- Mounts a 200 W servo motor in a robot's forearm and lets its belt be tensioned. Two per robot, 2,000 a year.
- Datum: the motor's nominal axis, x toward the wrist.
- Motor: 60 mm square flange, 50 mm pilot 3 mm high, and holes for M5 on a 70 mm circle at 45°. It hangs behind the plate and its screws come from its own side.
- Seat: a flat ledge with M4 threads at x = 4 and 33, y = ±36.5.
- The ledge lies in a pocket 86 mm wide that ends behind the motor, at the tighter of its two places, in a 43 mm radius about the datum.
- The belt runs at least 16 mm above the ledge.
- Tensioning needs 1.5 mm of travel each way along x.
- Shaft pull up to 100 N, 21 mm above the ledge.

The plate has to slide 3 mm in a pocket barely wider than itself. I draw it as a 42.5 mm radius centred 1 mm toward the wrist, with straight sides running forward to a straight front edge at x = 41. That leaves 0.5 mm at each side and 1.5 mm at the pocket's round end, just the travel asked for.

Four slots, 4.5 mm wide, follow the ledge's threads and allow ±1.5 mm. The screws are reached from the belt side, so the belt is tensioned with the motor in place.

A 50.3 mm window takes the motor's pilot. Four M5 threads go straight through the plate, because the motor's screws come from behind and loose nuts would have to be held.

The plate is 6 mm thick, which gives the M5 about six turns and stays 10 mm under the belt. I use 7075-T6 for strong threads in a light part. It is laser cut, tapped, tumbled and anodised.

CAD program (OpenSCAD, mm):

```openscad
// Wrist motor plate.

$fn = 192;

eps = 0.01;

clear_4 = 4.5;  // clearance hole for M4

// AC servo motor 200 W
servo_circle = 70;
servo_screw = 5;
servo_pilot = 50;

plate_t = 6;
plate_slots = [for (x = [4, 33], y = [-36.5, 36.5]) [x, y]];
plate_corners = [[37, 38.5], [37, -38.5]];
corner_r = 4;
round_end = [1, 0];
round_r = 42.5;
motor_window = servo_pilot + 0.3;

// A half disc at the rear, drawn out to two rounded corners at a straight front edge.
module plate_outline() {
    hull() {
        translate(round_end)
            intersection() {
                circle(r = round_r);
                translate([-round_r - 1, -round_r - 1])
                    square([round_r + 1, 2 * round_r + 2]);
            }
        for (at = plate_corners)
            translate(at)
                circle(r = corner_r);
    }
}

module slot(at, travel = 1.5) {
    hull()
        for (k = [1, -1])
            translate([at[0] + k * travel, at[1]])
                circle(d = clear_4);
}

module motor_holes() {
    for (k = [0 : 3])
        rotate(45 + k * 90)
            translate([servo_circle / 2, 0])
                circle(d = servo_screw);
}

difference() {
    linear_extrude(height = plate_t)
        plate_outline();

    translate([0, 0, -eps])
        linear_extrude(height = plate_t + 2 * eps) {
            circle(d = motor_window);
            for (at = plate_slots)
                slot(at);
            motor_holes();
        }
}
```
